Two thigh tubes run either side of a patient's leg. At their rear they need a cross piece that holds them parallel and lets the thigh lie between them.

Requirements, measured from the plane of the two tube axes:
- Tubes: 20 mm stainless steel, 278 mm between axes. The cross piece is permanently joined to both and polished with them.
- The thigh's underside hangs 49 mm below the plane. Leave at least 20 mm more for soft tissue.
- The belts that carry the leg pull the tubes toward each other, with 55 N on each at this place.
- No edges or corners where skin or bedding can reach.
- 2,000 a year.

A single arc of tube gives the thigh room and has no corner to press on it. Stainless 304 welds to the thigh tubes and takes the same polish.

The arc spans 278 mm and sags 85 mm, which makes its radius (139² + 85²) / (2 × 85) = 156 mm. One constant radius can be rolled in one setting. With 16 mm tube the upper side lies 77 mm below the plane, 28 mm under the thigh.

The belts' pull bends the arc most at its lowest point: 55 × 85 = 4.7 N m. On a 16 x 2.5 tube, with a section modulus of 312 mm³, that is 15 MPa. The tubes stay parallel with little spring.

Both ends are coped to 20.1 mm, so they wrap round the thigh tubes and leave an even gap for the weld.

CAD program (FreeCAD, mm):

```python
"""Thigh bow."""

import FreeCAD as App
import Part
from FreeCAD import Vector
from math import atan2, degrees

SIDE_X = 139  # plane of the side tubes
OUTER_D, INNER_D = 20, 16
INNER_WALL = 2.5
THIGH_BOW_SAG = 85
Y = Vector(0, 1, 0)
SIDES = (-1, 1)

# centre height and sweep angle of the bow's arc
BOW_R = (SIDE_X**2 + THIGH_BOW_SAG**2) / (2 * THIGH_BOW_SAG)
BOW_Z = BOW_R - THIGH_BOW_SAG
BOW_ANGLE = 2 * degrees(atan2(SIDE_X, BOW_Z))


def bent_rod(d):
    """A round bar along the bow's arc, from the -x end to the +x end."""
    circle = Part.makeCircle(d / 2, Vector(-SIDE_X, 0, 0), Vector(BOW_Z, 0, -SIDE_X))
    section = Part.Face(Part.Wire([circle]))
    return section.revolve(Vector(0, 0, BOW_Z), Vector(0, -1, 0), BOW_ANGLE)


COPE_D = OUTER_D + 0.1

piece = bent_rod(INNER_D).cut(bent_rod(INNER_D - 2 * INNER_WALL))
for s in SIDES:  # coped to the thigh tubes
    piece = piece.cut(Part.makeCylinder(COPE_D / 2, 2 * INNER_D, Vector(s * SIDE_X, -INNER_D, 0), Y))

result = piece
Part.show(result)
```
